A coffee kiosk stands on a welded frame. This upright joins the frame's lower and upper rails at a front corner. Heights are from the frame's underside.

- Rails 40 mm square arrive on two adjacent faces, centred at 20 and 730 mm.
- An 8 mm caster plate, welded under the lower side rail, reaches 22 mm across the post's foot at 0 mm. The other 18 mm stays open.
- The deck lies on the frame at 750 mm; nothing may stand above that.
- Axial load: up to 1,000 N, when the loaded kiosk rests on three casters.
- Side load: 75 N at the upper rail, as this post's share of a 300 N push. The rails hold both ends against turning.
- Dry indoor air. Hands can reach the lower end during cleaning.
- 300 needed a year.

The post needs flat faces for the rails and modest bending strength. I use 40 × 40 × 2 mm square tube in S235: it matches the rails' width, welds readily and needs only a saw.

It is 750 mm long, so the lower rails finish flush with its foot and the upper rails with its top. Between them 670 mm is free. The side load gives 75 × 670 / 2 = 25 N m, or about 7 MPa. The axial load adds about 3 MPa over some 300 mm² of steel.

The walls have no holes, as the post only takes welds. The edges of the foot are broken by 0.3 mm inside and out, because hands can reach them. The top edges stay as sawn under the deck.

The model, in FreeCAD:

```python
"""Front post. z = 0 is the ground under the casters; the frame's underside, and so the post's foot, is at z = 108."""

import FreeCAD as App
import Part
from FreeCAD import Vector

DECK = 860
EDGE_BREAK = 0.3
PLATE = 2
TUBE = 40
TUBE_WALL = 2
CASTER_H = 100
CASTER_PLATE = 8
FRAME_BOTTOM, FRAME_TOP = CASTER_H + CASTER_PLATE, DECK - PLATE


def slab(w, h, r, z0, z1):
    box = Part.makeBox(w, h, z1 - z0, Vector(-w / 2, -h / 2, z0))
    return box.makeFillet(r, [e for e in box.Edges if e.BoundBox.ZLength > 1])


def frame_tube(z0, z1):
    """Square tube along z."""
    outer = slab(TUBE, TUBE, 2 * TUBE_WALL, z0, z1)
    inner = slab(TUBE - 2 * TUBE_WALL, TUBE - 2 * TUBE_WALL, TUBE_WALL, z0, z1)
    return outer.cut(inner)


def frame_post(z0, z1):
    """Its foot stays partly open under the cabinet, and the sawn edges there are broken at the bench."""
    tube = frame_tube(z0, z1)
    return tube.makeChamfer(EDGE_BREAK, [e for e in tube.Edges if e.CenterOfMass.z < z0 + 0.01])


FRONT_POST = (FRAME_BOTTOM, FRAME_TOP)


def make_front_post():
    return frame_post(*FRONT_POST)


result = make_front_post()
Part.show(result)
```
